A housing for the touchscreen of an indoor trolley, on a rail 904 mm above the floor, read by people standing behind it. Datum: middle of the rail's top; x right, y forward, mm.

- Display: glass 188 x 106 x 1.1 on 0.5 tape, panel behind it 165 x 97.
- A steel bracket inside, 152 wide, reaches from 4 to 116.5 above the rail, its back at y 55. It clamps to the rail through 22 mm spacers at (±50, 0). A flat plate closes the back there.
- Cables enter through a 20 mm conduit at (0, 1.5).
- Below, an M19 button at (-80, -28). On top, an M19 button at (66, 21) and a beacon's M20 stud at (0, 21).
- Two radio aerials, 70 x 20, stick upright inside the ends and must transmit through them.
- 300 a year, all alike.

Aerials behind the end walls rule out metal, and the recessed face, seats and ribs suit a moulding. I choose ABS with 2.2 mm walls and a 3.5 mm face, 206 mm wide and 120 mm high. The face leans back 20 degrees toward a standing reader.

The mould opens along y. The ends have 1 degree of draft and the inside top and bottom 0.6. Slides form the outer top and bottom with their holes, so these stay level on the rail and under the beacon. The glass sits in a recess 1.6 mm deep, flush on its tape, round a 166 x 99 mm window.

Ribs, 1.2 mm thick at their rear ends to limit sink marks, bring the floor to 4 mm and the roof to 3.5 mm where the bracket and nuts seat. The 22.5 mm floor holes let the spacers through, so the screws clamp steel and not plastic.

CAD program (FreeCAD, mm):

```python
"""Screen shell."""

import math

import FreeCAD as App
import Part
from FreeCAD import Vector

SIDES = (-1, 1)  # left, right


def both(*points):
    """Each point on the left and on the right."""
    return [(side * x, *rest) for x, *rest in points for side in SIDES]


LENGTH = 540
REAR_Y = -LENGTH / 2
BUTTON_D = 19
FRAME_DEPTH = 30
FRAME_Y = REAR_Y + FRAME_DEPTH / 2
DUCT_Y, DUCT_D = -253.5, 20.5  # the conduit's hole; its y, like the rail's, counts from the trolley's middle
HEAD_W, HEAD_H, HEAD_R, HEAD_EDGE_R, HEAD_CHIN_Y, HEAD_TILT = 206, 120, 10, 3, -60, 20
HEAD_BACK_Y, HEAD_WALL, FACE_WALL, DRAFT, CORE_DRAFT = 55, 2.2, 3.5, 1, 0.6
GLASS = (188, 106)
GLASS_R = 7
GLASS_T = 1.1
GLASS_UP = 60
LCD, TAPE_T = (165, 97, 6), 0.5
FLOOR_RIB, FLOOR_SEAT, ROOF_RIB, ROOF_SEAT, RIB_T = 4, 22, 3.5, 26, 1.2
HEAD_BOLT_X, HEAD_SPACER_D = 50, 22
BEACON_Y = 21
BEACON_STUD, BEACON_HOLE = 20, 20.5
START_AT = (66, 21)
RELEASE_AT = (-80, -28)  # brake release, under the chin: the thumb of the hand on the rail holds it, and goods can't reach it


def move(x, y, z):
    return App.Placement(Vector(x, y, z), App.Rotation())


FACE = App.Placement(Vector(0, HEAD_CHIN_Y, 0), App.Rotation(Vector(1, 0, 0), 90 - HEAD_TILT)) * move(0, GLASS_UP, 0)


def taper(length, degrees):
    return 2 * length * math.tan(math.radians(degrees))


def rounded_rectangle(width, height, radius, placement):
    """A wire centred on the placement, in its xy plane."""
    x, y = width / 2 - radius, height / 2 - radius
    corners = ((x, y, 0), (-x, y, 90), (-x, -y, 180), (x, -y, 270))
    arcs = [Part.makeCircle(radius, Vector(cx, cy, 0), Vector(0, 0, 1), start, start + 90) for cx, cy, start in corners]
    edges = []
    for arc, following in zip(arcs, arcs[1:] + arcs[:1]):
        edges += [arc, Part.makeLine(arc.Vertexes[-1].Point, following.Vertexes[0].Point)]
    wire = Part.Wire(edges)
    wire.Placement = placement
    return wire


def head_wedge(wall, face_wall, roof_draft):
    """The housing's body, so far inside its skin. The mould opens along y; slides form the top and the bottom."""
    depth = HEAD_BACK_Y - HEAD_CHIN_Y + 1
    upright = App.Rotation(Vector(1, 0, 0), 90)
    sections = [
        rounded_rectangle(
            HEAD_W - 2 * wall - taper(run, DRAFT),
            HEAD_H - 2 * wall - taper(run, roof_draft),
            HEAD_R - wall,
            App.Placement(Vector(0, HEAD_BACK_Y - run, HEAD_H / 2), upright),
        )
        for run in (0, depth)
    ]
    wedge = Part.makeLoft(sections, True, True)
    behind_face = Part.makeBox(400, 400, 400, Vector(-200, -200, -400 - face_wall))
    behind_face.Placement = FACE
    return wedge.common(behind_face).Solids[0]


def face_opening(size, radius, depth):
    """What the cavity's steel takes out of the face: that outline at that depth, widening toward the viewer."""
    run = 10
    sections = [
        rounded_rectangle(
            size[0] + taper(step, 3),
            size[1] + taper(step, 3),
            radius + taper(step, 3) / 2,
            move(0, -step, 0) * FACE * move(0, 0, -depth),
        )
        for step in (0, run)
    ]
    return Part.makeLoft(sections, True, True)


def head_skin():
    skin = head_wedge(0, 0, 0)
    normal = FACE.Rotation.multVec(Vector(0, 0, 1))
    face_edges = [e for e in skin.Edges if abs((e.CenterOfMass - FACE.Base).dot(normal)) < 0.01]
    skin = skin.makeFillet(HEAD_EDGE_R, face_edges)
    skin = skin.cut(face_opening((GLASS[0] + 0.6, GLASS[1] + 1.6), GLASS_R, GLASS_T + TAPE_T))
    return skin.cut(face_opening((LCD[0] + 1, LCD[1] + 2), 1, FACE_WALL))


def seat_rib(height, seat):
    """A rib along y with a short level seat about y = 0; ahead of the seat it grows toward the face, for draft."""
    run = HEAD_BACK_Y - HEAD_CHIN_Y
    back, front = seat / 2, -run
    end_height = height + taper(run, CORE_DRAFT) / 2
    side = Part.makePolygon([
        Vector(-10, back, -height),
        Vector(-10, back, height),
        Vector(-10, -seat / 2, height),
        Vector(-10, front, end_height),
        Vector(-10, front, -end_height),
        Vector(-10, -seat / 2, -height),
        Vector(-10, back, -height),
    ])
    back_x = RIB_T / 2
    front_x = (RIB_T + taper(back - front, CORE_DRAFT)) / 2
    plan = Part.makePolygon([
        Vector(-back_x, back, -20),
        Vector(-front_x, front, -20),
        Vector(front_x, front, -20),
        Vector(back_x, back, -20),
        Vector(-back_x, back, -20),
    ])
    return Part.Face(side).extrude(Vector(20, 0, 0)).common(Part.Face(plan).extrude(Vector(0, 0, 40)))


def head_room():
    """The inside, less the ribs on which the bracket and the buttons' nuts seat."""
    floor_rib, roof_rib = seat_rib(FLOOR_RIB, FLOOR_SEAT), seat_rib(ROOF_RIB, ROOF_SEAT)
    ribs = []
    for x, y in both((HEAD_BOLT_X, 0)):
        for side in SIDES:
            ribs.append(floor_rib.translated(Vector(x + side * (HEAD_SPACER_D + 6) / 2, y, 0)))
    for side in SIDES:
        ribs.append(floor_rib.translated(Vector(RELEASE_AT[0] + side * (BUTTON_D + 3) / 2, RELEASE_AT[1], 0)))
    for (x, y), d in (((0, BEACON_Y), BEACON_STUD), (START_AT, BUTTON_D)):
        for side in SIDES:
            ribs.append(roof_rib.translated(Vector(x + side * (d + 3) / 2, y, HEAD_H)))
    room = head_wedge(HEAD_WALL, FACE_WALL, CORE_DRAFT)
    for rib in ribs:
        room = room.cut(rib)
    return room


FLOOR_HOLES = [(x, y, HEAD_SPACER_D + 0.5) for x, y in both((HEAD_BOLT_X, 0))] + [(0, DUCT_Y - FRAME_Y, DUCT_D), (*RELEASE_AT, BUTTON_D + 0.3)]
ROOF_HOLES = [(0, BEACON_Y, BEACON_HOLE), (*START_AT, BUTTON_D + 0.3)]

shell = head_skin().cut(head_room())
for z, holes in ((0, FLOOR_HOLES), (HEAD_H, ROOF_HOLES)):
    for x, y, d in holes:
        shell = shell.cut(Part.makeCylinder(d / 2, 2 * FLOOR_RIB, Vector(x, y, z - FLOOR_RIB)))

result = shell
Part.show(result)
```
